Inside a racing drone's cover, a small camera must tilt and then stay put. Your part joins the two. Datum: the point where the pivot axis crosses the lens axis.

The camera body is 14 x 14 mm, with its front face 2.4 mm behind the datum. An M8 lens barrel runs forward from it. A 10 mm lock nut on the barrel can clamp your part against the body; the lens head begins 5.8 mm ahead of the datum. The camera must not twist about its lens.

The cover's two inner walls stand 8.2 mm either side. A 2 x 5 mm thread-forming screw comes through each 1.2 mm wall on the pivot axis, and its squeeze holds the angle. Travel is 15 to 55 degrees. At 15 degrees two fins in the cover, 7.55 mm above the lens axis and 1.3 mm behind the datum, must meet your part and stop it. Each is 1 mm thick, and they stand either side of the middle with a 1.8 mm gap between them.

Make 3,000 a year. Expect crashes.

The lock nut can clamp a ring on the lens barrel without any further screws, so the part is such a ring: 8.2 mm bore, 11 mm outside and 4.8 mm long, clamped between camera body and lock nut.

A 4.2 mm boss runs out to each wall with 0.02 mm of play, so the screws squeeze the wall onto it almost at once. Each screw reaches 3.8 mm into a 1.65 mm pilot hole and stops about 0.3 mm short of the bore, clear of the lens thread.

Two lips, 14.3 mm apart, reach back over the camera's top and bottom and stop it from twisting. The upper lip stands 8.25 mm from the lens axis, so it overlaps the fins by 0.7 mm and ends the travel at 15 degrees.

PA6 takes formed threads and knocks, and the shape moulds simply. It parts on the face against the camera, and two pins form the pilot holes. Frequent retightening will wear those threads.

The model, in build123d:

```python
"""Camera cradle. A ring on the lens barrel with a boss to each wall of the cover; two lips key it to the camera.
The origin is the datum; z runs forward along the lens, x up and y along the pivot."""

import math
from build123d import *

UP = (Align.CENTER, Align.CENTER, Align.MIN)
PILOT_D = 1.65
WALL, DRAFT = 1.2, 0.7
TAPER = math.tan(math.radians(DRAFT))
HOLLOW = [(9.4, 7.6, 3.7), (9.8, 8.5, 4.5), (10.8, 9.1, 5.3), (12.5, 9.5, 6.1), (14.5, 9.7, 6.8), (16.6, 9.9, 7.4)]  # the dish in the cover's outside round each screw, from its floor outward: y; half axes
FLOOR_Y = HOLLOW[0][0]
CHEEK_Y = FLOOR_Y - WALL
CAMERA_W = 14
CRADLE_D, CRADLE_L, CRADLE_BORE, CRADLE_BOSS_D = 11, 4.8, 8.2, 4.2
LIP_W, LIP_T, LIP_H = 6, 1.1, 1.6
LIP_REACH = CAMERA_W / 2 + 0.15
CAMERA_FACE = -CRADLE_L / 2

with BuildPart() as cradle:
    with BuildSketch(Plane.XY.offset(CAMERA_FACE)):
        RectangleRounded(2 * (LIP_REACH + LIP_T), LIP_W, 0.6)
    extrude(amount=LIP_T)
    with BuildSketch(Plane.XY.offset(CAMERA_FACE)):
        RectangleRounded(2 * (LIP_REACH + LIP_T), LIP_W, 0.6)
        Rectangle(2 * LIP_REACH, 2 * LIP_W, mode=Mode.SUBTRACT)
    extrude(amount=-LIP_H)
    with BuildSketch(Plane.XY.offset(CAMERA_FACE)):
        Circle(CRADLE_D / 2)
    extrude(amount=CRADLE_L, taper=DRAFT)
    with BuildSketch(Plane.XZ):
        Circle(CRADLE_BOSS_D / 2)
        with Locations((0, CAMERA_FACE)):
            Trapezoid(CRADLE_BOSS_D + 0.2, -CAMERA_FACE, 90 - math.degrees(math.atan2(0.1, -CAMERA_FACE)), align=(Align.CENTER, Align.MIN))
    extrude(amount=CHEEK_Y - 0.02, both=True)
    with Locations((0, 0, CAMERA_FACE)):
        Cone(CRADLE_BORE / 2 + CRADLE_L * TAPER, CRADLE_BORE / 2, CRADLE_L, align=UP, mode=Mode.SUBTRACT)
    Cylinder(PILOT_D / 2, 2 * CHEEK_Y, rotation=(90, 0, 0), mode=Mode.SUBTRACT)

result = cradle.part
```
